Eight identical plain bearings guide the moving parts of each actuator, 192 a year in all. They run dry on ground carbon-fibre tubes in a laboratory.

- Tube: 9.525 mm diameter, sliding at up to 280 mm/s.
- Side load: about 11 N from the drive's torque at peak.
- Running play: under 0.1 mm, without binding.
- Housing: aluminium, 14 H7 bore, 9.5 mm deep or more. From 1.5 to 3.0 mm below the mouth it has a groove 14.8 mm across.
- The bearing is pushed in from the mouth by hand press. It must not stand out, and must stay in for years as it warms and ages.

Acetal slides dry on carbon fibre, and the load is light: 11 N on 9.5 x 9.6 mm is 0.12 MPa. At 192 a year it is turned from rod.

The outside is 14.08 mm, a press of 0.08 mm in the seat. That closes the bore by about as much, so it is cut to 9.68 mm and ends near 9.6 mm, with 0.075 mm of play on the tube.

Acetal creeps, and the press fit will fade. A barb of 14.6 mm therefore snaps into the housing's groove. It has a ramp on the side that enters first and a square back, 1.6 mm from the outer end, which holds against the groove's edge. There is 0.1 mm of play round it, so the barb doesn't squeeze the bore.

At 9.5 mm long the bushing ends flush in the shortest housing. Small chamfers at both ends of the bore keep its edges from scraping the tube.

The part in OpenSCAD (millimetres):

```openscad
// Bushing. It goes in along Z, the barb's ramp first.

$fn = 96;

LEAD_IN = 0.3;
BUSH_SEAT = 14;
BUSH_PRESS = 0.08;
BUSH_BORE = 9.68;  // pressed in, the bore closes to 9.6
BUSH_LENGTH = 9.5;
BARB_D = 14.6;
BARB_Z = 1.6;
BARB_W = 1.3;

// A body of revolution about Z, from [diameter, z] corners.
module turned(points) {
    rotate_extrude()
        polygon([for (p = points) [p[0] / 2, p[1]]]);
}

seat = BUSH_SEAT + BUSH_PRESS;
c = LEAD_IN;

turned([
    [BUSH_BORE + 2 * c, 0],
    [seat - 2 * c, 0],
    [seat, c],
    [seat, BARB_Z],
    [BARB_D, BARB_Z],
    [BARB_D, BARB_Z + c],
    [seat, BARB_Z + BARB_W],
    [seat, BUSH_LENGTH - c],
    [seat - 2 * c, BUSH_LENGTH],
    [BUSH_BORE + 2 * c, BUSH_LENGTH],
    [BUSH_BORE, BUSH_LENGTH - c],
    [BUSH_BORE, c]
]);
```
